A lift-off panel closes the 770 × 930 mm front opening of a steel equipment cabinet, and this part, one on each side of the opening, stops it when its face is flush with the frame. The panel is a sheet steel tray 927 mm high and 20 mm deep with a 1.5 mm thick rim; it stands on the sill, 2 mm clear of the upright tubes, which are mild steel and 40 mm deep. Only the push of a hand closing the panel acts on the part, indoors, and 40 are needed a year.

What is wanted is a long, straight edge 20 mm behind the frame's front face. Flat bar of S235, 15 × 3 mm, gives that with one saw cut at each end. It is welded by its narrow edge to the side of the upright and powder-coated with the frame. The weld lies behind the bar only: a 3 mm fillet in front would reach under the panel's rim, which starts 2 mm from the upright, and hold the panel about 1 mm proud.

The panel's rim touches the bar only 2 to 3.5 mm from the upright. A hand's push therefore has hardly any lever on the weld, and 3 mm is thick enough. The 15 mm width reaches well past the rim and closes the view through the 2 mm gap beside the panel.

At 860 mm the bar backs most of the 927 mm rim, so the thin sheet is not pressed against a few points. It ends 35 mm short of the sill and of the lintel. With no holes or bends it has no hand, and one piece serves both sides.

CAD program (OpenSCAD, mm):

```openscad
// Long panel stop.

$fn = 96;

FRAME_Z = 100;
FRAME_TOP = 1110;
TUBE = 40;
SILL_Z = FRAME_Z + TUBE;
LINTEL_Z = FRAME_TOP - TUBE;
STOP_W = 15;
STOP_T = 3;
STOP_END = 35;

translate([-STOP_W / 2, 0, 0])
    cube([STOP_W, STOP_T, LINTEL_Z - SILL_Z - 2 * STOP_END]);
```
